- Rear end of a 40 kHz ultrasonic transducer, eight to a cleaning machine, 160 a year.
- It presses two piezo rings, 38 mm outside, 15 inside and 5 thick, against an aluminium front piece. A 0.5 mm copper electrode lies between it and the nearer ring.
- An M10 x 1 bolt with a 16 mm head goes through the middle and is tightened to 40 N m.
- The rings are brittle, so the pressure has to reach their rim evenly.
- The front should move more than the back, as it drives the liquid.
- From the electrode to the cover there are 38 mm, with the bolt's 10 mm head included.

To make the light front move more, the back has to be heavy for its size. I turn it from stainless 304, 38 mm across like the rings and 14 mm high, about 84 g.

The bolt pulls with about 40 N m / (0.2 x 10 mm) = 20 kN. Under its head that is 175 N/mm², which 304 bears with little to spare. On the rings it is 21 N/mm². The 14 mm of height lets the force spread from the 16 mm head to the rings' rim.

The first 5 mm are cylindrical. From there it tapers to a 20 mm face for the head, which takes away metal that carries little. The bore is 10.5 mm. The face toward the rings is faced in a second set-up, because an uneven seat could crack them. The bolted stack's frequency has to be measured.

CAD program (CadQuery, mm):

```python
"""Back mass. It is of steel, and high enough to spread the bolt's preload to the rim of the rings."""

import cadquery as cq

STACK_D = 38
BACK_MASS_H = 14
BACK_MASS_BORE = 10.5
BACK_MASS_RIM = 5
BACK_MASS_TOP = 20

result = (
    cq.Workplane("XZ")
    .polyline(
        [
            (0, 0),
            (STACK_D / 2, 0),
            (STACK_D / 2, BACK_MASS_RIM),
            (BACK_MASS_TOP / 2, BACK_MASS_H),
            (0, BACK_MASS_H),
        ]
    )
    .close()
    .revolve(360, (0, 0, 0), (0, 1, 0))
    .cut(cq.Workplane("XY").circle(BACK_MASS_BORE / 2).extrude(BACK_MASS_H))
)
```
